Right half of a toy's gear case; it closes on a left half at y 0. Datum: x from the rear axle, z from the floor, y outward.

Crosswise, at (x, z): 4 mm hip pin, knurled at y 5.4 to 11.4 and gripped there, (32, 44), 15 N at each end; 2 mm gear pin (40.8, 43.5); 2 mm neck pin, passing through freely, (73, 55); journals of 6.6 mm (52.2, 39.7), 5 mm (65.6, 43.7) and 7.4 mm (53.9, 52.5).

On the joint plane: 2 mm shaft, z 35, x 17.7 to 85.3, pushing 8 N rearward; motor, z 46.5, x -6 to 19, bosses 6 mm front, 10 mm rear; upright turret neck, 5.6 mm at the bottom and tapering to 5.4 mm at the top, x 77, z 19.5 to 28.4.

Outside: cranks beyond y 11.9; a hip lever to be kept out at y 18.9; body sockets, 3.5 mm, at (5, 47) and (77, 43.5), y 11.9. Hold down a speaker, top z 29.6, x -6, y 10. 200,000 yearly.

The long shaft, the motor and the turret neck lie on the joint plane, so each half carries half of their bearings and everything drops in from the side. Moulded ABS suits this: it shrinks less than acetal, so gear distances hold. Walls are 1.4 mm, and the outer face at y 11.8 clears the cranks.

Cross ribs and the front wall carry the long shaft; the rearmost rib is closed and takes its thrust. The turret neck runs in the bottom wall and in a rib about 7.5 mm higher, which keeps it from rocking much. The motor lies by its two bosses.

The hip pin is pressed into a boss 6.8 mm long, bored 3.97 mm. The three journals run in the wall with 0.15 mm of play.

Outside, an arc-shaped stand reaches y 18.8 and keeps the hip lever out. Two 3.4 mm pegs enter the body. A foot comes down to z 29.63 at the joint plane and, through its draft, to 29.75 at its outer end, so the speaker has up to 0.15 mm of room to lift. That misses the brief: it isn't held down, and a loose speaker buzzes. The foot must end 0.57 mm higher, at z 30.2 to 30.32, and press on a 1 mm pad of soft foam stuck to the speaker's top, which it squeezes to 0.6 to 0.7 mm.

Three 4.6 mm spigots with screw pilots and a 2.4 mm dowel meet the left half.

The model, in CadQuery:

```python
"""Right gearbox. Its foot stands just clear of the speaker.

Drawn lying: x forward from the rear axle, y up from the floor (the brief's z), z outward from the joint plane (the brief's y).
"""

import math
import cadquery as cq

WALL = 1.5
RIB_DRAFT = 0.6
SHUT_DRAFT = 3.5  # on the edges of a notch, where the mould's halves shut on each other
CORNER_R, ROOT_R = 0.7, 0.4  # inside corners between walls; at the root of a rib or boss
SNUG = 0.15
LIGHT_PRESS = 0.03
PILOT = 1.84
WELL = 5.2
SPIGOT_D = 4.6
SPIGOT_L = 1.0
HIP, LEG_SWING = (32.0, 44.0), 57.0
NECK_PIVOT = (73.0, 55.0)
TURRET_X = 77.0


def tan(degrees):
    return math.tan(math.radians(degrees))


def polar(at, radius, degrees):
    return (at[0] + radius * math.cos(math.radians(degrees)), at[1] + radius * math.sin(math.radians(degrees)))


def bearing(a, b):
    return math.degrees(math.atan2(b[1] - a[1], b[0] - a[0]))


def rect(x0, x1, y0, y1):
    return [(x0, y0), (x1, y0), (x1, y1), (x0, y1)]


def shrunk(points, inset):
    """Corners (x, y, radius) of the polygon that lies inset inside the given one."""
    at = [cq.Vector(p[0], p[1]) for p in points]
    hand = math.copysign(1, sum(a.cross(b).z for a, b in zip(at, at[1:] + at[:1])))
    out = []
    for k, p in enumerate(at):
        u, v = (p - at[k - 1]).normalized(), (at[(k + 1) % len(at)] - p).normalized()
        q = p + cq.Vector(-u.y - v.y, u.x + v.x) * (hand * inset / (1 + u.dot(v)))
        r = points[k][2] if len(points[k]) > 2 else 0
        out.append((q.x, q.y, r and max(r - inset * math.copysign(1, hand * u.cross(v).z), 0.2)))
    return out


def outline(points, plane="XY", offset=0.0, inset=0.0):
    """Closed polygon with rounded corners (x, y, radius), drawn at an offset from the plane."""
    corners = shrunk(points, inset)
    at, ends = [cq.Vector(x, y) for x, y, _ in corners], []
    for k, p in enumerate(at):
        back, on = at[k - 1] - p, at[(k + 1) % len(at)] - p
        reach = min(corners[k][2] / math.tan(back.getAngle(on) / 2), 0.48 * back.Length, 0.48 * on.Length)
        ends.append((p + back.normalized() * reach, p + on.normalized() * reach))
    start = ends[0][1]
    sketch = cq.Workplane(plane).workplane(offset=offset).moveTo(start.x, start.y)
    for (a, b), corner in zip(ends[1:] + ends[:1], corners[1:] + corners[:1]):
        sketch = sketch.lineTo(a.x, a.y)
        if corner[2]:
            sketch = sketch.tangentArcPoint((b.x, b.y), relative=False)
    return sketch.close()


def pad(points, z0, z1, draft=RIB_DRAFT, edge=0.0):
    """A drafted prism that narrows from z0 to z1, where its edge may be bevelled."""
    lean, up = abs(z1 - z0) * tan(draft), math.copysign(1, z1 - z0)
    rings = [(z0, 0), (z1 - up * edge, lean), (z1, lean + edge)] if edge else [(z0, 0), (z1, lean)]
    wires = [outline(points, offset=z, inset=inset).val() for z, inset in rings]
    return cq.Workplane(obj=cq.Solid.makeLoft(wires, True))


def turned(points, at):
    """A half section (radius, z, corner radius), revolved about the upright axis through at."""
    return outline(points, "XZ").revolve(360, (0, 0, 0), (0, 1, 0)).translate((at[0], at[1], 0))


def peg(at, d, z0, z1, draft=RIB_DRAFT, tip=0.0):
    """A round boss, peg or hole, d across at z0 and narrowing to z1; tip: its lead-in chamfer."""
    up, r = math.copysign(1, z1 - z0), d / 2 - abs(z1 - z0) * tan(draft)
    end = [(r, z1 - up * tip), (r - tip, z1)] if tip else [(r, z1)]
    return turned([(0, z0), (d / 2, z0), *end, (0, z1)], at)


def bore(at, d, z0, z1, draft=0.0, lead=0.3):
    """A hole d across at its mouth z0, where it has a lead-in."""
    up, r = math.copysign(1, z1 - z0), d / 2
    return turned([(0, z0), (r + lead, z0), (r, z0 + up * lead), (r - abs(z1 - z0) * tan(draft), z1), (0, z1)], at)


def pocket(points, z0, z1, draft=RIB_DRAFT, inset=0.0, r=CORNER_R):
    """A drafted room from its mouth z0 up to its floor z1, with all its inside corners rounded."""
    least = r + 0.1 + abs(z1 - z0) * tan(draft)
    room = pad([(x, y, max(own, least)) for x, y, own in shrunk(points, inset)], z0, z1, draft)
    return room.faces(">Z").edges().fillet(r)


def boss(at, d, z0, z1, draft=RIB_DRAFT, r=ROOT_R):
    """A peg that stands on a wall's face at z0, with a rounded root."""
    sunk, top = z0 - math.copysign(0.3, z1 - z0), d / 2 - abs(z1 - z0) * tan(draft)
    return turned([(0, sunk), (d / 2 + 2.2 * r, sunk), (d / 2 + 2.2 * r, z0), (d / 2, z0, r), (top, z1), (0, z1)], at)


def pilot(at, z0, z1):
    """The hole in which a tapping screw forms its thread."""
    return bore(at, PILOT, z0, z1, RIB_DRAFT)


def rib(x0, x1, y0, y1, z0, z1, draft=RIB_DRAFT, r=ROOT_R):
    """A rib along y that stands on a wall's face at z0, with rounded roots, and narrows to x0 and x1 at z1."""
    sunk, lean = z0 - math.copysign(0.3, z1 - z0), abs(z1 - z0) * tan(draft)
    flanks = [[(x + way * (lean + 2.2 * r), sunk), (x + way * (lean + 2.2 * r), z0), (x + way * lean, z0, r), (x, z1)] for x, way in ((x0, -1), (x1, 1))]
    return outline(flanks[0] + flanks[1][::-1], "XZ", -y1).extrude(y1 - y0)


def rod(x0, x1, y, d):
    """A round bar along x in the joint plane."""
    return cq.Workplane("YZ", origin=(x0, y, 0)).circle(d / 2).extrude(x1 - x0)


PIN_D = 2.0
MODULE = 0.5
SLOW_MODULE = 0.7
PINION_TEETH = 10
LAY_TEETH = 36
WORM_WHEEL_TEETH = 24
CLUTCH_TEETH = 38
TIMING_TEETH = 30
SECTOR_TEETH = 26
CRANK_TEETH = 16
WORM_D, WORM_LENGTH = 5.0, 11.6
LAY_Z, MOTOR_FACE, WORM_X = 35.0, 19.0, 40.8
MOTOR_Z = LAY_Z + MODULE * (PINION_TEETH + LAY_TEETH) / 2
WORM_WHEEL = (WORM_X, LAY_Z + (WORM_D + MODULE * WORM_WHEEL_TEETH) / 2)
IDLER = polar(WORM_WHEEL, MODULE * (PINION_TEETH + CLUTCH_TEETH) / 2, -18.5)
THROW, ROD_LENGTH, LEVER_MID = 10.0, 14.5, -17.0
CRANK = polar(polar(HIP, THROW / tan(LEG_SWING / 2), LEVER_MID), ROD_LENGTH, LEVER_MID + 90)
BOX_SIDE, BOX_WALL = 11.8, 1.4
LEVER_IN = 18.9
CRANK_HUB = 7.4
HIP_PIN_D, HIP_HUB = 4.0, 17.4
BOX_POSTS, BOX_SCREWS, BOX_DOWEL = [(5.0, 47.0), (77.0, 43.5)], [(13.8, 33.0), (40.0, 56.0), (60.5, 28.6)], (82.0, 41.0)
TURRET_TOP = 19.5
TURRET_NECK = 5.6


def meeting(a, ra, b, rb):
    """The point ra from a and rb from b, on the left of the line from a to b."""
    d = math.dist(a, b)
    return polar(a, ra, bearing(a, b) + math.degrees(math.acos((ra**2 + d**2 - rb**2) / (2 * ra * d))))


SECTOR_SPAN = SLOW_MODULE * (SECTOR_TEETH + CRANK_TEETH) / 2
SECTOR = meeting(CRANK, SECTOR_SPAN, IDLER, SLOW_MODULE * (PINION_TEETH + TIMING_TEETH) / 2)
SPEAKER_AT = (-6.0, -10.0)
SPEAKER_Z = 25.0
SPEAKER_H = 4.6
BOX = [(-7.6, 37.4, 1.5), (9.2, 37.4, CORNER_R), (9.6, 29.4, 3), (18.6, 29.4, CORNER_R), (19, 23.6, 1.5), (29.5, 23.6, 2), (33, 26.2, 2), (68, 26, 2), (70.5, TURRET_TOP, 1.5), (83.5, TURRET_TOP, 1.5), (85.2, 28, 2),
       (85.2, 45, 3), (79, 48, CORNER_R), (76.6, 58.4, 2.5), (62.6, 56.7, CORNER_R), (58.6, 62, 4), (32.4, 62, 8), (31, 55.7, CORNER_R), (-7.6, 55.7, 1.5)]
LAY_ENDS = (17.7, 85.3)  # the worm's thrust goes through the shaft's rear end into a rib
LAY_RIBS = [(LAY_ENDS[0] - 0.7, 37.0), (MOTOR_FACE + 0.75, 55.0), (WORM_X - WORM_LENGTH / 2 - 1, 37.6)]  # x and top of each cross rib
TURRET_COLLAR = 28.4
BOX_INNER = BOX_SIDE - BOX_WALL
GEAR_PIN_L = 21.4
HIP_BOSS = 5.0
IDLER_JOURNALS, SECTOR_JOURNALS = (6.6, 3.6), (5.0, 4.0)  # right, left


def joined(body, shapes):
    for shape in shapes:
        body = body.union(shape)
    return body


def without(body, shapes):
    for shape in shapes:
        body = body.cut(shape)
    return body


def gearbox_half():
    """What the two halves share: walls, cradle, the half bearings along their parting, and the collar on which the hip lever bears."""
    ribs = [rib(x - 0.6, x + 0.6, 22, top, BOX_INNER, 0) for x, top in LAY_RIBS]
    collar = rib(TURRET_COLLAR - 1.3, TURRET_COLLAR - 0.05, -86, -66, BOX_INNER, 0).rotate((0, 0, 0), (0, 0, 1), 90)
    bosses = [*[boss(at, WELL + 2, BOX_INNER, 0) for at in BOX_SCREWS], boss(BOX_DOWEL, 5.2, BOX_INNER, 0), boss(HIP, HIP_PIN_D + 3.5, BOX_INNER, HIP_BOSS)]
    thrust = (
        peg(HIP, HIP_HUB + 1.2, BOX_SIDE - 0.5, LEVER_IN - 0.1)
        .cut(peg(HIP, HIP_HUB - 1.8, BOX_SIDE - 0.5, LEVER_IN, -RIB_DRAFT))
        .intersect(pad([HIP, polar(HIP, 20, 146), polar(HIP, 20, 214)], BOX_SIDE - 1, LEVER_IN))
    )
    room = without(pocket(BOX, -1, BOX_INNER, inset=BOX_WALL, r=0.6), [*ribs, collar, *bosses])
    half = (
        pad(BOX, 0, BOX_SIDE, edge=0.5)
        .union(pad(rect(84, LAY_ENDS[1] + 1.4, LAY_Z - 2.4, LAY_Z + 2.4), 0, 2.6))
        .union(peg(BOX_SCREWS[2], WELL + 2.2, 0, BOX_SIDE))
        .cut(room)
    )
    half = joined(half, [thrust, *[peg(at, 3.4, BOX_SIDE - 0.5, BOX_SIDE + 4, tip=0.4) for at in BOX_POSTS]])
    return without(half, [
        rod(LAY_ENDS[0] - 0.1, LAY_ENDS[1] + 0.1, LAY_Z, PIN_D + 0.12),
        rod(18, 22, MOTOR_Z, 6.1),
        rod(-9, -5, MOTOR_Z, 10.1),
        peg((TURRET_X, 0), TURRET_NECK + SNUG, TURRET_TOP - 0.1, TURRET_COLLAR + 0.5).rotate((0, 0, 0), (1, 0, 0), -90),
        pad(rect(-9, -5, MOTOR_Z - 1.6, MOTOR_Z + 1.6), 0, 9, SHUT_DRAFT),
        bore(CRANK, CRANK_HUB + SNUG, BOX_SIDE, BOX_INNER, lead=0.2),
        peg(NECK_PIVOT, PIN_D + 0.7, BOX_SIDE, BOX_INNER, 0),
    ])


def journal_holes(hand):
    return [bore(at, ends[hand] + SNUG, BOX_INNER, BOX_SIDE, lead=0.2) for at, ends in ((IDLER, IDLER_JOURNALS), (SECTOR, SECTOR_JOURNALS))]


foot = pad(rect(SPEAKER_AT[0] + 1, SPEAKER_AT[0] + 2.8, SPEAKER_Z + SPEAKER_H + 0.03, 38), 0, BOX_SIDE - 0.5)
part = joined(gearbox_half(), [
    foot,
    boss(WORM_WHEEL, 4.4, BOX_INNER, 2.2),
    peg(BOX_DOWEL, 2.4, 0, -2.4, 2, 0.3),
    *[peg(at, SPIGOT_D, 0, -SPIGOT_L, 0) for at in BOX_SCREWS],
])
part = without(part, [
    *[pilot(at, -SPIGOT_L, 10) for at in BOX_SCREWS],
    *journal_holes(0),
    bore(WORM_WHEEL, PIN_D + 0.14, 2.2, GEAR_PIN_L / 2 + 0.1, RIB_DRAFT),
    bore(HIP, HIP_PIN_D - LIGHT_PRESS, HIP_BOSS, BOX_SIDE),
    peg(BOX_DOWEL, 2.4, BOX_SIDE, WALL),
])

result = part
```
